When a breaker opens, its outer levers land on two rubber-like buffers. This bar carries one of them. Sizes run inward from the side plate's inner face.

- Side plate: 3 mm steel with an 8 mm hole. There is 23 mm of free room outside it.
- Mechanism frame: 4.8 mm plate with a 12 mm hole, from 90.2 to 95 mm.
- Buffer: bore 12 mm, from 35.4 to 55.4 mm. It takes 6 J in 5 mm, which peaks at about 2.5 kN.
- On one side of the breaker, a latch 4.8 mm thick with a 12 mm bore swings on the bar, between 27.9 and 32.7 mm. A 2.5 mm washer lies between it and the buffer.
- The bar must not work loose under repeated blows.
- 2,000 a year; both sides use the same bar.

A bar held only in the 3 mm side plate would put over 110 N m into an 8 mm hole. I let it span both plates instead. Then the 2.5 kN blow bends the 12 mm shank with at most about 350 MPa, which tempered 42CrMo4 bears without further hardening.

The bar is turned from one piece. Its tip slips into the frame's hole with 0.06 mm of play, so assembly stays easy. At the side plate, a spigot is pressed into the hole, and an M6 thread with a nut outside draws a 16 mm collar tight against the plate. Thread locker on the nut keeps it from working loose; tightening alone would not, since the nut grips less than 5 mm of plate and washer.

The collar is 27.7 mm long, and its end also locates the latch with 0.24 mm of play. The shank beyond it serves latch, buffer and frame alike, at one diameter.

CAD program (CadQuery, mm):

```python
"""Buffer bar. Bolted to the side plate, with its tip in the mechanism's frame; the left one is the rebound latch's pivot too."""

import cadquery as cq

FRAME_T = 3.04
LINK_T = 4.76
RUN, PRESS, PLAY = 0.06, 0.04, 0.24  # off a running shaft, on a pressed one, beside a lever
PITCH = {3: 0.5, 4: 0.7, 5: 0.8, 6: 1, 8: 1.25, 10: 1.5, 16: 4}  # 16: a trapezoidal thread
HEXAGON = {6: (10, 4, 5.2), 8: (13, 5.3, 6.8), 10: (16, 6.4, 8.4)}  # across flats, head, nut
WASHER = {5: (5.3, 10, 1), 6: (6.4, 12, 1.6), 8: (8.4, 16, 1.6), 12: (13, 24, 2.5)}
SIDE_X = 151
MECH_X = 56
BUFFER_BAR_D = 12
REBOUND_X = 120.7


def spindle(start, *steps, lead=0.4):
    """Revolves steps of (diameter, length) about Z, with a lead-in at both ends."""
    z, points = start, []
    for d, length in steps:
        points += [(d / 2, z), (d / 2, z + length)]
        z += length
    first, last = points[0][0], points[-1][0]
    points = [(first - lead, start), (first, start + lead), *points[1:-1], (last, z - lead), (last - lead, z)]
    return (
        cq.Workplane("XZ")
        .polyline([(0, start), *points, (0, z)])
        .close()
        .revolve(360, (0, 0), (0, 1))
    )


def bolted_stud(thread, plate, *steps):
    """A stud that is loaded far from its plate, whose face is z = 0: its spigot is pressed in, and a nut draws its shoulder tight."""
    run_out, spigot = 1.5 * PITCH[thread], plate - 0.5
    tail = WASHER[thread][2] + HEXAGON[thread][2] + 0.5
    return spindle(-spigot - run_out - tail, (thread, tail), (thread - 1.6 * PITCH[thread], run_out), (thread + 2 + PRESS, spigot), *steps)


collar = SIDE_X - REBOUND_X - LINK_T / 2 - PLAY

result = bolted_stud(6, FRAME_T, (16, collar), (BUFFER_BAR_D - RUN, SIDE_X - MECH_X - collar))
```
